Each tape drive of a rack library slides into its bay as one unit. This part carries the drive and runs in the bay's guides. Needed: 6,000 a year.

Datum: drive's middle, rear face, bay floor (x, y, z). In the lowest bay the chassis sheet takes z 0 to 1.
- Drive: 1.5 kg, 146 wide, underside z 2.2, y 22 to 228; M3 threads in both sides at y 101.4/180.6, z 12.2.
- Bay walls at x −91 and 101, with grooves 1.6 high at z 17.5, y 15 to 195. The unit must find them blind.
- Rear plate, inside at y 1. Rivet holes (x, z): (−77.8/−14.5/−9.6/20.7, 5.6), (−80, 11.4/28), (−6/42.9, 38.5), (71.6, 9.7). M3: (−78.2, 37.7), (−76, 22.3), (10.5, 38.5). Handle: (−21/43, 7.5).
- Keep free: a 39.6 mm square air duct at (−47, 22); a port, with its hood's flanges inside the plate, at x −24.5 to 62.5, z 12 to 35.
- Boards on M3 screws: (86, 43/189), underside z 23; (29.9, 14.4), underside z 19.2.

One blank of 1 mm galvanised steel does the whole job, punched on a turret and folded.

The middle is a channel with 0.2 mm beside the drive, whose screws go in through its sides. At z 17 the sides turn outward into wings that run in the grooves with 0.6 mm of play and end 0.4 mm from the bay walls. Their leading ends taper at 15°, which leads the unit in sideways. In the lowest bay the chassis sheet, 0.2 mm under the channel, sets the height; in the others nothing does, and a 1 mm end would have to meet a straight 1.6 mm groove within 0.3 mm up or down, which a hand cannot do blind. The wings cannot cure this, as their ends must pass through the groove. So the designer of the bay walls is asked to slant the first 14 mm of both lips of each groove apart by 8° each, which opens the mouth to 5.5 mm. The board over the right wing clears the end of the upper lip by 1.7 mm, so the unit may come in 1.7 mm too low or 2.2 mm too high. Over a closed bay the rear plate below lets a level unit sink by 1.4 mm at most, and it finds its guides blind; over an open bay the hand must keep it within the 1.7 mm. The drive runs 22 mm ahead of the channel and its underside is 1 mm higher, so a unit whose drive is laid on the plate or chassis sheet below must be lifted by 1 mm, in sight at the rear, before the channel's end passes that edge. Without the slanted lips the unit misses this need in every bay but the lowest.

At the rear a flange stands up to z 42.5 and takes the plate's rivets and screws; it is cut away round the duct and the port. Clinched standoffs carry the boards, two on the right wing and one on the floor. The floor has a window of 100 x 135 mm.

The lowest rivet holes start only 1.2 mm above the bend. Those and the handle's holes are drilled after folding, so that the bend cannot distort them.

The part in OpenSCAD (millimetres):

```openscad
// Sled tray.

$fn = 96;
eps = 0.01;

SIDES = [-1, 1];

function grid(xs, ys) = [for (x = xs, y = ys) [x, y]];

T = 1;
COLLAR = 1.1;
M3_CLEAR = 3.4;
RIVET_D = 2.4;
STANDOFF_D = 4.2;
STANDOFF = 6;
BAY = 43.5;
BAY_LEFT = -91;
BAY_RIGHT = 101;
BULKHEAD = 229;
LOW_RIVETS = grid([-77.8, -14.5, -9.6, 20.7], [5.6]);
SLED_RIVETS = [[-80, 28], [-80, 11.4], [-6, 38.5], [42.9, 38.5], [71.6, 9.7]];
SLED_SCREWS = [[-78.2, 37.7], [-76, 22.3], [10.5, 38.5]];
SLED_FAN = [-47, 22];
HANDLE_ENDS = grid([-21, 43], [7.5]);
HOOD_APEX = [32, -21];
HOOD_Z = [12, 35];
DRIVE = [146, 206, 41];  // 5.25 inch half height
DRIVE_FRONT = BULKHEAD - 1;
SLED_FLOOR = 2.2;
WING = 17;
PORT_ALONG = 12 + 11.5;
PORT_IN = 27 - T / 2;
PORT_SCREW = [HOOD_APEX[0] + (PORT_ALONG - PORT_IN) * sqrt(0.5),
              HOOD_APEX[1] + (PORT_ALONG + PORT_IN) * sqrt(0.5)];  // under the port's board
PORT_POST = 18;
DRIVE_SCREWS = [for (y = [47.4, 126.6]) [DRIVE_FRONT - y, SLED_FLOOR + 10]];
SLED_SEATS = grid([86], [123 - 80, 123 + 66]);

drilled = true;

x = DRIVE[0] / 2 + 0.2;
bottom = SLED_FLOOR - T;
top = WING + T;
left = BAY_LEFT + 0.4;
right = BAY_RIGHT - 0.4;

// Points of a quarter turn about a bend's centre
function arc(centre, r, from, to, n = $fn / 4) =
    [for (i = [0:n]) let (a = from + (to - from) * i / n) centre + r * [cos(a), sin(a)]];

module box(x0, x1, y0, y1, z0, z1) {
    translate([x0, y0, z0])
        cube([x1 - x0, y1 - y0, z1 - z0]);
}

// Tools for holes at [x, z] through the upright sheet
module holes(points, d) {
    for (p = points)
        translate([p[0], 2 * T + eps, p[1]])
            rotate([90, 0, 0])
                cylinder(d = d, h = T + 2 * eps);
}

// floor, walls and wings; the inside radius of each bend is T
module tray() {
    low = SLED_FLOOR + T;
    high = WING - T;
    translate([0, 206, 0])
        rotate([90, 0, 0])
            linear_extrude(190)
                polygon(concat(
                    [[left, WING]],
                    arc([-x - 2 * T, high], T, 90, 0),
                    arc([-x + T, low], 2 * T, 180, 270),
                    arc([x - T, low], 2 * T, 270, 360),
                    arc([x + 2 * T, high], T, 180, 90),
                    [[right, WING], [right, top]],
                    arc([x + 2 * T, high], 2 * T, 90, 180),
                    arc([x - T, low], T, 360, 270),
                    arc([-x + T, low], T, 270, 180),
                    arc([-x - 2 * T, high], 2 * T, 0, 90),
                    [[left, top]]
                ));
}

// upright sheet at the rear
module upright() {
    bend = [3 * T, SLED_FLOOR + T];
    translate([-85, 0, 0])
        rotate([90, 0, 90])
            linear_extrude(162)
                polygon(concat(
                    [[13, bottom]],
                    arc(bend, 2 * T, 270, 180),
                    [[T, 42.5], [2 * T, 42.5]],
                    arc(bend, T, 180, 270),
                    [[13, SLED_FLOOR]]
                ));
}

difference() {
    union() {
        tray();
        box(-70, 70, 13 - eps, 16 + eps, bottom, SLED_FLOOR);
        upright();

        // Extruded and tapped M3.
        for (p = SLED_SCREWS)
            translate([p[0], 2 * T + COLLAR, p[1]])
                rotate([90, 0, 0])
                    cylinder(d = 3 + T, h = COLLAR + eps);
    }

    box(SLED_FAN[0] - 21, SLED_FAN[0] + 21, 0, 6, 0, BAY);
    box(SLED_FAN[0], 63, 0, 6, HOOD_Z[0] - 0.5, HOOD_Z[1] + 0.3);
    box(SLED_FAN[0], -12, 0, 6, HOOD_Z[1], BAY);
    box(-50, 50, 45, 180, 0, SLED_FLOOR + eps);

    // the wings' leading ends taper, to lead in sideways; to lead in height, the grooves' mouths must be flared
    for (s = SIDES) {
        edge = s < 0 ? BAY_LEFT : BAY_RIGHT;
        translate([edge - 3.4 * s, 206, WING + T / 2])
            rotate([0, 0, 15 * s])
                translate([2.5 * s, -5, 0])
                    cube([5, 20, 2 * T], center = true);
    }

    translate([PORT_SCREW[0], PORT_SCREW[1], bottom - eps])
        cylinder(d = STANDOFF_D, h = PORT_POST + eps);

    holes(SLED_RIVETS, RIVET_D + 0.1);

    for (p = SLED_SCREWS)
        translate([p[0], 2 * T + COLLAR + eps, p[1]])
            rotate([90, 0, 0])
                cylinder(d = 3, h = COLLAR + T + 2 * eps);

    for (p = DRIVE_SCREWS)
        translate([0, p[0], p[1]])
            rotate([90, 0, 90])
                cylinder(d = M3_CLEAR, h = 2 * (x + 2 * T), center = true);

    for (p = SLED_SEATS)
        translate([p[0], p[1], WING - eps])
            cylinder(d = STANDOFF_D, h = STANDOFF + eps);

    if (drilled) {  // too near the bend to be punched
        holes(LOW_RIVETS, RIVET_D + 0.1);
        holes(HANDLE_ENDS, M3_CLEAR);
    }
}
```
